- Middle barrel of a robot joint's housing, flush with 110 mm rings at both ends. It holds the motor's stator.
- Datum: front face, z = 0, rearward positive. Angles run anticlockwise seen from behind.
- Stator: Ø87.95, z 1.5 to 14.5, winding within Ø82.2, locating groove 0.4 deep at 165°. Torque 2.9 N m.
- Front plate: recess Ø88, 2 deep; 3 mm dowel at radius 51, 9°.
- Screws from the front: twelve M4 on Ø102 from 28°, pulling 4 kN each; twelve M3 on Ø103 from 20°; four M2.5 on Ø102 from 39°.
- Bearing carrier: Ø99.47, underside at z 18.5; six M3 on Ø94 from 15°; 2.5 mm dowel at radius 47, 225°.
- Circuit board: Ø96, z 29.5 to 31.1.
- Rear cover: face at z 33, spigot Ø99.97 outside and Ø96.8 inside, reaching in to z 29.5; six M2.5 on Ø104 from 20°.
- 1,000 a year.

The inside is a stair of round seats, so I turn it from 6061 tube, then drill and tap from both ends and anodise it.

The stator sits in an 88 mm bore against a lip of 84 mm bore, which clears the winding. The lip runs on forward as a 1.8 mm spigot of 87.97 mm that centres the front plate. The wall here is 11 mm, enough for all the front threads.

The M4 threads are 9 mm deep. Counting only half the thread cylinder as metal, 4,000 / (π × 4 × 9 / 2) gives 71 MPa in shear, well within 6061.

Behind the carrier's ledge the bore opens to 100 mm, 2 mm outside the board all round. The cover's spigot reaches into that gap and leaves the board 0.4 mm. The drum keeps a 5 mm wall, and the cover's M2.5 threads come within 0.75 mm of the bore. I accept that because they hold only the cover.

The stator's dowel hole breaks into the bore, so that the pin stands 0.4 mm proud and fills the groove.

The part in FreeCAD (millimetres):

```python
"""Drum."""

import math
import FreeCAD as App
import Part
from FreeCAD import Vector

BODY_D = 110
RING_Z, RING_T = 16.5, 18.7
BRIM_T = 3.3
PLATE_T = 3.5
DRUM_L = 33
BRIM_Z = RING_Z + RING_T
PLATE_Z = BRIM_Z + BRIM_T
DRUM_Z = PLATE_Z + PLATE_T
SEAM, EDGE, LEAD = 0.2, 0.3, 0.5  # chamfers: outer seams, small edges, lead-ins
SLIP = 0.03
PITCH = {2: 0.4, 2.5: 0.45, 3: 0.5, 4: 0.7}


def spaced(count, first):
    return [first + k * 360 / count for k in range(count)]


def polar(radius, angle):
    return radius * math.cos(math.radians(angle)), radius * math.sin(math.radians(angle))


def circle_of(diameter, angles):
    return [polar(diameter / 2, angle) for angle in angles]


FIRST_SCREW = 20
COVER_HOLES = circle_of(104, spaced(6, FIRST_SCREW))
NOTCH_ANGLES = spaced(12, FIRST_SCREW)
NOTCH_CIRCLE = 103
CASE_HOLES = circle_of(NOTCH_CIRCLE, NOTCH_ANGLES)
MOUNT_HOLES = circle_of(102, spaced(12, FIRST_SCREW + 8))  # 12 x M4 on PCD 102, as on size 25 gear units
PLATE_HOLES = circle_of(102, spaced(4, FIRST_SCREW + 19))
CASE_DOWEL = polar(51, FIRST_SCREW - 11)
CASE_THREAD_L = 10
MOUNT_THREAD_L = 9
SMALL_THREAD_L = 7
STATOR_D = 88
STACK_L = 13
STATOR_Z = DRUM_Z + 1.5
DRUM_BORE_D, DRUM_LIP_D, DRUM_SPIGOT_L, STATOR_CLAMP_L = 100, 84, 1.8, 2.4
STATOR_KEY, STATOR_KEY_ANGLE = 0.4, 165  # a dowel stands this far out of the drum's bore, in a groove of the stator
CUSHION_GAP = 1.6
CARRIER_Z = STATOR_Z + STACK_L + STATOR_CLAMP_L + CUSHION_GAP
CARRIER_SEAT_D = 99.5
CARRIER_T = 4
CARRIER_HOLES, CARRIER_DOWEL = circle_of(94, spaced(6, 15)), polar(47, 225)


def chamfered(corners):
    """A closed profile of corners (diameter, z) or (diameter, z, chamfer), as plain (diameter, z) points."""
    points = []
    for k, (d, z, *size) in enumerate(corners):
        if not size:
            points.append((d, z))
            continue
        for other_d, other_z, *_ in (corners[k - 1], corners[(k + 1) % len(corners)]):
            share = size[0] / math.hypot((other_d - d) / 2, other_z - z)
            points.append((d + (other_d - d) * share, z + (other_z - z) * share))
    return points


def half_section(corners):
    """The face that is revolved about z."""
    points = [Vector(d / 2, 0, z) for d, z in chamfered(corners)]
    return Part.Face(Part.makePolygon(points + points[:1]))


def on_face(points, z, down=False):
    """Places on the face at z, which looks up or down."""
    return [App.Placement(Vector(x, y, z), App.Rotation(Vector(1, 0, 0), 180 * down)) for x, y in points]


SHELF = CARRIER_Z - DRUM_Z
DRUM_PROFILE = [
    (DRUM_LIP_D, -DRUM_SPIGOT_L, EDGE), (STATOR_D - SLIP, -DRUM_SPIGOT_L, EDGE), (STATOR_D - SLIP, 0),
    (BODY_D, 0, SEAM), (BODY_D, DRUM_L, SEAM), (DRUM_BORE_D, DRUM_L, EDGE), (DRUM_BORE_D, SHELF + CARRIER_T),
    (CARRIER_SEAT_D, SHELF + CARRIER_T - LEAD), (CARRIER_SEAT_D, SHELF),
    (STATOR_D, SHELF, LEAD), (STATOR_D, STATOR_Z - DRUM_Z), (DRUM_LIP_D, STATOR_Z - DRUM_Z, EDGE)]
CASE_PIN, CARRIER_PIN = (3, 12, BRIM_Z + 0.8), (2.5, 8, CARRIER_Z - 4.5)
STATOR_PIN = (3, 8, STATOR_Z + STACK_L - 8)
STATOR_DOWEL = polar((STATOR_D + STATOR_PIN[0]) / 2 - STATOR_KEY, STATOR_KEY_ANGLE)
PIN_GRIP = 0.02


def blind_hole(d, depth, drill_d=None, drill_depth=None):
    """What a drill, and a tap or reamer after it, take out, downward from z = 0. Without drill sizes it is tapped."""
    drill_d, drill_depth = drill_d or d - PITCH[d], drill_depth or depth + 3 * PITCH[d]
    point = drill_d / 2 / math.tan(math.radians(59))
    section = half_section([(0, 0), (0, -drill_depth - point), (drill_d, -drill_depth), (drill_d, -depth), (d, -depth), (d, 0)])
    return section.revolve(Vector(0, 0, 0), Vector(0, 0, 1), 360)


def dowel_hole(d, depth, grip=PIN_GRIP):
    return blind_hole(d - grip, depth, d - 0.2, depth + 0.6)


DRUM_PIN_DEPTH, SHELF_PIN_DEPTH = CASE_PIN[2] + CASE_PIN[1] - DRUM_Z, CARRIER_Z - CARRIER_PIN[2]
STATOR_PIN_DEPTH = CARRIER_Z - STATOR_PIN[2]

holes = [(blind_hole(3, CASE_THREAD_L), on_face(CASE_HOLES, 0, down=True)),
         (blind_hole(4, MOUNT_THREAD_L), on_face(MOUNT_HOLES, 0, down=True)),
         (blind_hole(2.5, SMALL_THREAD_L), on_face(PLATE_HOLES, 0, down=True) + on_face(COVER_HOLES, DRUM_L)),
         (blind_hole(3, SMALL_THREAD_L), on_face(CARRIER_HOLES, SHELF)),
         (dowel_hole(CASE_PIN[0], DRUM_PIN_DEPTH), on_face([CASE_DOWEL], 0, down=True)),
         (dowel_hole(CARRIER_PIN[0], SHELF_PIN_DEPTH), on_face([CARRIER_DOWEL], SHELF)),
         (dowel_hole(STATOR_PIN[0], STATOR_PIN_DEPTH), on_face([STATOR_DOWEL], SHELF))]
drum = half_section(DRUM_PROFILE).revolve(Vector(0, 0, 0), Vector(0, 0, 1), 360)
drum = drum.cut([hole.transformed(place.toMatrix()) for hole, places in holes for place in places])

result = drum
Part.show(result)
```
